A plunger carries the motion of a wet metal cam to a dry contact carrier at 240 V, and must insulate one from the other. Datum: joint between head and body x = 0, on the plunger's axis (mm).
- Cam: 4.4 thick. It holds the tip at x -3.2 at rest, in a vee, and lets it out to -5.8. On the way it pushes it to -2.3.
- Guide in the head: x -1.5 to 4.2, 3.9 wide along the cam's axis and 4.3 high. The head can be fitted in four positions, a quarter turn apart.
- Rubber boot: its neck, 2 long with a 2.0 bore, grips the plunger at x 8 to 10.
- Body: a Ø3.6 hole at x 17.5 to 20.2.
- Carrier: flat front at x 23.6 at rest.
- Load: 18 N in compression.
- Greased for life; 30,000 a year.

It has to slide, insulate and stand water, which acetal does, and a moulding gives the flat, grooved and round stretches in one piece.

The front is a rod 3.6 x 4 mm, with 0.15 mm of play on each side at the mouth of the guide. Being flat-sided it cannot turn, so its nose, rounded to 2 mm in one plane only, always meets the cam along a line and not at a point.

At x = 8 a groove 2 mm long and 2.4 mm in diameter takes the boot's neck, stretched by 20 %. This is the weakest section: 18 N on 4.5 mm² is 4 MPa.

Behind it a 3.2 mm stem runs to the carrier. It is round and central, so it fits the body in all four positions of the head. Its end is chamfered. The mould parts along the axis, which frees the groove without slides.

The model, in build123d:

```python
"""Plunger. A flat rod whose round nose bears across the cam, a groove for the boot's neck, and a stem"""

from build123d import *

CAM_X = -11.3
CAM_R = 9
STROKE = 2.6
DETENT = 0.9
ROD_W = 3.6
NOSE_R = 2
STEM_D = 3.2
NECK_X = 8
NECK_D = 2.4
RIM_T = 2
TIP_X = CAM_X + CAM_R - DETENT
CASE_X0 = 20.6
CARRIER_X0 = CASE_X0 + STROKE + 0.4


def span(x0, x1, width, radius=0, y=0, mode=Mode.ADD):
    """Sketches a rectangle from x0 to x1, centred on y."""
    with BuildSketch(mode=Mode.PRIVATE) as shape:
        with Locations(((x0 + x1) / 2, y)):
            RectangleRounded(x1 - x0, width, radius) if radius else Rectangle(x1 - x0, width)
    return add(shape.sketch, mode=mode)


with BuildPart() as plunger:
    with BuildSketch(Plane.XZ):
        span(TIP_X + NOSE_R, NECK_X, 2 * NOSE_R)
        with Locations((TIP_X + NOSE_R, 0)):
            Circle(NOSE_R)
    extrude(amount=ROD_W / 2, both=True)
    for x0, x1, d in ((NECK_X, NECK_X + RIM_T, NECK_D), (NECK_X + RIM_T, CARRIER_X0, STEM_D)):
        with BuildSketch(Plane.YZ.offset(x0)):
            Circle(d / 2)
        extrude(amount=x1 - x0)
    chamfer(plunger.edges().sort_by(Axis.X)[-1], 0.5)

result = plunger.part
```
